A battery module's M4 sensing terminal, a post 10 mm square and 19 mm long on a busbar, must be insulated from the earthed case (400 V, 3.2 mm creepage), kept from turning at 1.6 N m, and its busbar held back against a plastic beam. From the busbar's front face, on the post's axis, the busbar is 22 mm wide, 2 mm thick and ends 7 mm above the axis; the beam has 3 mm studs 16.25 mm to each side, with 2 mm grip and heads 5 mm across and 1.6 mm high; a cover that can take the torque lies 2 to 4 mm forward, goes 0.5 mm further back in fitting, and has a 14.45 mm square opening with 2 mm corners; and the case's 16.5 mm square window starts 5.1 mm forward. Neighbours leave 42 mm of width, and 1,200,000 a year are needed for -25 to 60 °C.

One moulding in flame-retardant, glass-filled PBT does all three jobs: it insulates, resists turning and clamps.

The sleeve is 14.5 mm square outside, so it fits tightly in the cover's opening and passes the torque on, and it clears the case window by 1 mm. It is 18 mm long, which leaves the post 1 mm proud for the lug.

The bore narrows from both ends to a waist 6.5 mm up, so that a core pin can draw out each way. Eight small crush ribs at the waist take up the play on the post.

A 1.5 mm flange covers the busbar's face and would just meet the cover at its furthest travel. It reaches 1 mm past the busbar's top edge and 0.8 mm past the sleeve, so creepage to the cover's front is over 5 mm.

Two ears, as thick as the busbar, lie beside it on the beam, whose studs are staked over them. At 1.6 mm high, the studs' heads stand 0.1 mm past the flange and stop the cover that much short of its full travel. The beam's designer is therefore asked for heads 1.4 mm high, which leaves them 0.1 mm clear. To keep them 5 mm across, the studs are to be moulded 0.56 mm shorter.

The part in build123d (millimetres):

```python
"""Sense collar. Insulates a terminal from the case, grips it by crush ribs at its waist and clamps its busbar to the support."""

from build123d import *

BAR_T = 2
BAR_W = 22
TERMINAL_R = 1
SENSE_SQ = 10
PLAY = 0.1
DRAFT = 1
RIB = 2
ROOT_R = 0.5
LEAD = 0.5
CRUSH_R, CRUSH_L, CRUSH = 0.8, 2.5, 0.05  # crush ribs, short enough to give before their wall, and how far they stand into what they grip
CATCH_PLAY = 0.5
STUD_D = 3
STUD_PITCH = 32.5
COLLAR_L, COLLAR_WAIST, COLLAR_R, COLLAR_DRAFT, FLANGE_T, FLANGE_L, FLANGE_LIP = 18, 6.5, 2, 0.55, 1.5, 41.5, 0.8
COLLAR_IN = 0.2
COLLAR_OUT = 2.25
COVER_FACE = 2
COLLAR_SEAT = FLANGE_T + CATCH_PLAY + COVER_FACE


def square(size, out=0, radius=TERMINAL_R):
    """A terminal's outline, or one that lies so far outside it."""
    with BuildSketch() as outline:
        RectangleRounded(size + 2 * out, size + 2 * out, radius)
    return outline.sketch


def crush_rib():
    """A round rib along z, its crown just past x = 0 and its top tapered as a lead-in."""
    with BuildPart() as rib:
        with BuildSketch(), Locations((CRUSH_R - CRUSH, 0)):
            Circle(CRUSH_R)
        extrude(amount=CRUSH_L)
        chamfer(rib.edges().sort_by(Axis.Z)[-1], LEAD)
    return rib.part


def collar_body(size):
    across = size + 2 * (COLLAR_OUT + FLANGE_LIP)
    with BuildPart() as body:
        extrude(square(size, COLLAR_OUT, COLLAR_R), amount=COLLAR_SEAT)
        extrude(body.faces().sort_by(Axis.Z)[-1], amount=COLLAR_L - COLLAR_SEAT, taper=DRAFT)
        chamfer(body.edges().group_by(Axis.Z)[-1], LEAD)
        with BuildSketch():
            Rectangle(BAR_W + 2 * RIB, across)
        extrude(amount=FLANGE_T)
        shoulder = body.faces().filter_by(Axis.Z).sort_by(Axis.Z)[1]
        fillet(shoulder.inner_wires()[0].edges(), ROOT_R)
        with BuildSketch():  # an ear each side of the busbar
            RectangleRounded(FLANGE_L, across, COLLAR_R)
            Rectangle(BAR_W + 4 * PLAY, across, mode=Mode.SUBTRACT)
            with GridLocations(STUD_PITCH, 0, 2, 1):
                Circle(STUD_D / 2 + 1.5 * PLAY, mode=Mode.SUBTRACT)
        extrude(amount=-BAR_T)
    return body.part


def collar_bore(size):
    """The bore's two parts, below and above its waist."""
    with BuildPart() as lower:
        extrude(square(size, COLLAR_IN, TERMINAL_R + COLLAR_IN), amount=COLLAR_WAIST, taper=COLLAR_DRAFT)
    with BuildPart() as upper:
        extrude(lower.faces().sort_by(Axis.Z)[-1], amount=COLLAR_L - COLLAR_WAIST, taper=-COLLAR_DRAFT)
    return lower.part, upper.part


size = SENSE_SQ

rib = crush_rib()
with BuildPart() as collar:
    add(collar_body(size))
    add(collar_bore(size), mode=Mode.SUBTRACT)
    with Locations(Pos(Z=COLLAR_WAIST) * Rot(X=180)), PolarLocations(size / 2, 4), GridLocations(0, size - 2 * (TERMINAL_R + CRUSH_R), 1, 2):
        add(rib)

result = collar.part
```
